Two flat lift arms on a pipe crawler run side by side and carry a camera beam. They are 380 mm long between pivots and thin, so they need a cross member near their lower end to keep them parallel.

- Datum: the plane midway between the arms.
- Arms: stainless, 5 mm thick, inner faces at ±23.5 mm. Each has an 8 mm reamed hole, in line with the other.
- A second pair of arms swings past, with inner faces at ±29.5 mm. Nothing may touch them.
- Between the arms, no other part comes within 12 mm of the holes' axis over the lift's travel.
- Load: a sideways knock of 3 g on the 5 kg beam and camera, about 150 N along the member, pushing or pulling.
- Permanently joined; it need never come apart.
- Sewage and grit. 40 needed a year.

The knock pushes the arms together or pulls them apart, so the bar needs a shoulder against each arm and a firm grip in each hole. One turned piece gives both. I make it from stainless 316, because it stands in sewage and has pressed joints that a coating would not survive.

The middle is 12 mm thick and 47 mm long between shoulders, which sets the arms' spacing directly. Each shoulder offers 63 mm² of face, so 150 N gives 2.4 MPa. At 6 mm radius it uses half of the free space round the axis.

The spigots are 8.03 mm in diameter for the 8 mm holes. That 0.03 mm of interference holds them without screws or clips, which would have no room: the outer arms pass 1 mm away. For the same reason the spigots end 0.2 mm inside the arms' outer faces. A 0.6 mm taper at each tip starts them in the hole.

CAD program (build123d, mm):

```python
"""Tie bar."""

from build123d import *

ARM_T = 5
INNER_X = 23.5
PIN_D = 8


def outline(points, plane):
    """A closed sketch through (u, v) or (u, v, corner radius)."""
    with BuildSketch(plane) as sketch:
        Polygon(*[p[:2] for p in points], align=None)
        for u, v, *radius in points:
            if radius and radius[0]:
                fillet(sketch.vertices().sort_by_distance((u, v, 0))[0], radius[0])
    return sketch.sketch


def turn(profile, mode=Mode.ADD):
    """Revolves (radius, z) points about Z."""
    revolve(outline(profile, Plane.XZ), Axis.Z, mode=mode)


with BuildPart() as part:
    end, r = INNER_X + ARM_T - 0.2, PIN_D / 2 + 0.015  # pressed into both inner arms
    half = [(6, INNER_X), (r, INNER_X), (r, end - 0.6), (r - 0.35, end), (0, end)]
    turn(half + [(u, -z) for u, z in reversed(half)])

result = part.part
```
